- A three-bladed 7 x 4 inch drone propeller, turning clockwise seen from above.
- It sits on a toothed metal seat 13 across, over an M5 stud that stands 14.5 above the seat.
- A lock nut 6.8 high, with a flange 11.8 across, clamps it from above.
- The teeth must bite into the hub's underside, since they carry the torque.
- Target thrust is 25 N at 21,500 rpm, with 0.31 N m available.
- Rental use: blades hit grass and branches, and should bend before they shatter.
- Propellers are consumables, so the unit cost matters. 10,000 a year for new aircraft, spares on top.

Blades that must bend and cost little point to injection moulded polycarbonate, which is also soft enough for the seat's teeth to bite.

The disc is about 177.7 across. Blade angles fall from about 22 degrees inboard to 10 at the tip. At radius 63 the angle is 14.5 degrees, so the pitch is 2π x 63 x tan 14.5° = 102 mm, the 4 inches asked. The chord is widest, 17 in plan, between radius 24 and 33.

At full speed each blade pulls on the hub with about 370 N. Over some 23 mm² at the root that is 16 MPa; lift adds bending, so a spin test is needed. Thickness therefore grows from 1.1 at the tip to about 3 at the root. The mould needs 1.05 of wall to fill, so only the last 0.8 of the chord bevels down to a 0.3 edge.

Polycarbonate cracks from notches. With a sharp corner at the hub, a blade that hits a branch may snap off at the root instead of bending. Each root therefore has a radius of 0.8 all round, and the hub's top edge is rounded by only 0.3 to leave it room. The model draws the radius in narrow bands, and at the blade's leading and trailing edges it leaves an inside crease of some 30° where the last band meets the widening blade. The mould is to be cut to the smooth arc, with that crease rounded to 0.8 as well.

The hub is 15 across and 7 high, which leaves 0.7 of stud above the nut. Six pockets core out its thick wall against sink marks.

The model, in CadQuery:

```python
"""Propeller CW."""

import math
import cadquery as cq

PROP_D, BLADES, HUB_D, HUB_H, HUB_BORE = 177.8, 3, 15, 7, 5.1
BLADE_Z, CAMBER, DRAFT = 3.2, 0.035, 1
BLADE = [(4, 4.8, 20.7, 3.2), (10, 6.4, 21.5, 3), (16, 7.9, 22, 2.6), (24, 8.5, 22, 2.3), (33, 8.5, 21.5, 2), (43, 8, 20.5, 1.75),
         (53, 7.1, 17, 1.55), (63, 6, 14.5, 1.35), (73, 4.7, 12.5, 1.2), (82, 3.4, 11.2, 1.15), (90, 2.3, 10.2, 1.1)]
TRAILING_EDGE, BEVEL_L, BLADE_WALL = 0.3, 0.8, 1.05  # the blade keeps the least wall that fills up to a short bevel, where a racing blade's tapers all the way
AEROFOIL = [(0, 0), (0.5, 0.25), (0.87, 0.55), (1, 0.82), (1, 0.99), (1, 0.96), (1, 0.76), (1, 0.42), (1, 0)]  # at squared eighths of the chord: shares of that wall, and of what is thicker
POCKETS, POCKET_AT, POCKET_D, POCKET_DEPTH = 6, 5.1, 2.4, 4.5
TIP_R = 3
ROOT_R, ROOT_SINK = 0.8, 0.03  # the radius where a blade meets the hub, sunk a little into the wall so that the two fuse


def tan(degrees):
    return math.tan(math.radians(degrees))


def camber_point(station, s):
    """(y, z) on the blade's mean line, s from 0 at the leading edge to 1; it turns anticlockwise."""
    _, half, angle, _ = station
    y = half * (1 - 2 * s)
    return y, BLADE_Z + y * tan(angle) + CAMBER * 2 * half * (4 * s * (1 - s) - 0.5)


def section_points(station):
    """A round nose, the greatest thickness at three tenths of the chord, and a trailing edge bevelled from both sides; its two corners come last."""
    _, half, _, thick = station
    shoulder, (end_y, end_z) = 1 - BEVEL_L / (2 * half), camber_point(station, 1)
    rows = [(*camber_point(station, shoulder * (k / 8) ** 2), (BLADE_WALL * wall + (thick - BLADE_WALL) * more) / 2) for k, (wall, more) in enumerate(AEROFOIL)]
    corners = [cq.Vector(end_y, end_z - TRAILING_EDGE / 2), cq.Vector(end_y, end_z + TRAILING_EDGE / 2)]
    return [cq.Vector(y, z + t) for y, z, t in rows[::-1]] + [cq.Vector(y, z - t) for y, z, t in rows[1:]] + corners


def section_wire(points):
    """A spline round the nose, closed by straight lines round the trailing edge."""
    spline = cq.Edge.makeSpline(points[:-2], parameters=list(range(len(points) - 2)))
    corners = [*points[-3:], points[0]]
    return cq.Wire.assembleEdges([spline] + [cq.Edge.makeLine(a, b) for a, b in zip(corners, corners[1:])])


def blade_section(station):
    return section_wire([cq.Vector(station[0], p.x, p.y) for p in section_points(station)])


def blade_root():
    """The blade from inside the hub to its second station, through rings bent round the hub's wall that swell towards it by the root's radius."""
    points, rings = section_points(BLADE[0]), []
    for angle in range(80, -1, -16):
        swell, gap = ROOT_R * (1 - math.cos(math.radians(angle))), ROOT_R * (1 - math.sin(math.radians(angle)))
        ring = []
        for before, at, after in zip(points[-1:] + points, points, points[1:] + points[:1]):
            way = (after - before).normalized()
            y, z = at.x - way.y * swell, at.y + way.x * swell
            reach = HUB_D / 2 - abs(z - BLADE_Z) * tan(DRAFT) - ROOT_SINK + gap
            ring.append(cq.Vector(math.sqrt(reach ** 2 - y ** 2), y, z))
        rings.append(ring)
    inner = [cq.Vector(BLADE[0][0], p.y, p.z) for p in rings[0]]
    wires = [section_wire(ring) for ring in [inner, *rings]] + [blade_section(BLADE[1])]
    return cq.Solid.makeLoft(wires, True)


def make_propeller_ccw():
    tip, hub = PROP_D / 2, HUB_D / 2
    plan = (
        cq.Workplane("XY")
        .workplane(offset=-2 * HUB_H)
        .polyline([(0, -hub * 2), (tip - 0.1, -hub * 2), (tip - 0.1, -2), (tip - 1, 3.2), (tip - 30, hub * 2), (0, hub * 2)])
        .close()
        .extrude(4 * HUB_H)
        .edges(cq.selectors.NearestToPointSelector((tip - 1, 3.2, 0)))
        .fillet(TIP_R)
    )
    blade = (
        cq.Workplane(obj=blade_root())
        .union(cq.Workplane(obj=cq.Solid.makeLoft([blade_section(station) for station in BLADE[1:]])))
        .intersect(plan)  # the raked tip
    )
    prop = (
        cq.Workplane("XZ")
        .polyline([(0, 0), (hub - BLADE_Z * tan(DRAFT), 0), (hub, BLADE_Z), (hub - (HUB_H - BLADE_Z) * tan(DRAFT), HUB_H), (0, HUB_H)])
        .close()
        .revolve(360, (0, 0, 0), (0, 1, 0))
        .faces(">Z")
        .edges()
        .fillet(0.3)
    )
    for k in range(BLADES):
        prop = prop.union(blade.rotate((0, 0, 0), (0, 0, 1), k * 360 / BLADES))
    prop = prop.cut(cq.Workplane("XY").circle(HUB_BORE / 2).extrude(HUB_H))
    pocket = cq.Solid.makeCone(POCKET_D / 2 - POCKET_DEPTH * tan(DRAFT), POCKET_D / 2, POCKET_DEPTH, cq.Vector(0, 0, HUB_H - POCKET_DEPTH))
    pockets = (
        cq.Workplane("XY")
        .polarArray(POCKET_AT, 180 / POCKETS, 360, POCKETS)
        .eachpoint(lambda at: pocket.moved(at), True)
    )
    return prop.cut(pockets)


result = make_propeller_ccw().mirror("XZ")
```
